Two battery packs travel under a cargo drone on this part. Each weighs 5.6 kg and stands on a base of 78 x 204 mm, the long side fore and aft, its middle 88 mm left or right of the aircraft's centre. Three 20 mm straps hold each pack, one across its middle and one 55 mm before and behind; they pass down beside the pack and underneath.

Four clamps carry the part from below. Their M3 bolts pass down through it, heads on top, 145 mm left and right of the centre, 70.5 and 93.5 mm fore and aft. The clamps sit on two 15 mm cross tubes, 82 mm fore and aft, whose tops lie 2.5 mm under the part. Between the legs there is room for 350 mm of width.

In flight the packs press with up to 3.6 times their weight, at full thrust without cargo. A hard landing may bend the part, which is then replaced. The packs get warm underneath and want air. Keep it light. 120 a year.

A flat sheet does the job and is quick to replace, so I cut it by laser from 2 mm 6061-T6, 320 x 214 mm.

Square holes of 11 mm on a 15 mm pitch fill the area under each pack and between them. They let air reach the packs and save about 120 g. They also set the strength. Between the packs, 13 holes in a row leave 71 mm of metal, or 47 mm³. In flight each pack presses with 198 N, 57 mm inside its clamps, which makes 11.3 N m and 240 MPa, against a yield of about 275 MPa. That would be a thin margin, but the sheet doesn't bear it alone: at that stress its middle would have sagged over 20 mm, and the cross tubes hold it up after 2.5 mm.

Twelve strap slots, 22 x 3.2 mm, lie 43 mm either side of each pack's middle, so the straps run down close to its sides. The strips that hold the slots have no other openings but the bolt holes.

The eight bolt holes are 3.4 mm. Corners are rounded by 12 mm, and the edges are broken on the router so that they don't cut the straps. It is anodised.

The part in build123d (millimetres):

```python
"""Tray."""

from build123d import *

SIDES = (1, -1)
CLEAR = {2.2: 2.4, 2.5: 2.7, 3: 3.4, 4: 4.5, 5: 5.5, 6: 6.4}  # clearance hole by screw
SHEET = 2
LEG_Y = 82
TRAY = (320, 214, 12)
TRAY_CLAMP_X = 145
TRAY_BOLT_Y = 11.5
MESH, MESH_PITCH, MESH_XS, MESH_ROWS = 11, 15, (-88, 0, 88), 13
MESH_COLUMNS = (5, 4, 5)
STRAP_X = 88
STRAP_YS = (-55, 55)
STRAP_HALF = 43
STRAP_SLOT = (3.2, 22)
TRAY_CLAMPS = [(sx * TRAY_CLAMP_X, sy * LEG_Y) for sx in SIDES for sy in SIDES]
TRAY_BOLTS = [(x, y + s * TRAY_BOLT_Y) for x, y in TRAY_CLAMPS for s in SIDES]
STRAPS = [(s * STRAP_X, y) for s in SIDES for y in STRAP_YS]
LONG_STRAPS = [(s * STRAP_X, 0) for s in SIDES]

with BuildPart() as tray:
    with BuildSketch():
        RectangleRounded(*TRAY)
        for x, columns in zip(MESH_XS, MESH_COLUMNS):
            with Locations((x, 0)):
                with GridLocations(MESH_PITCH, MESH_PITCH, columns, MESH_ROWS):
                    Rectangle(MESH, MESH, mode=Mode.SUBTRACT)
        with Locations(*[(x + s * STRAP_HALF, y) for x, y in STRAPS + LONG_STRAPS for s in SIDES]):
            SlotOverall(*STRAP_SLOT[::-1], 90, mode=Mode.SUBTRACT)
        with Locations(*TRAY_BOLTS):
            Circle(CLEAR[3] / 2, mode=Mode.SUBTRACT)
    extrude(amount=SHEET)

result = tray.part
```
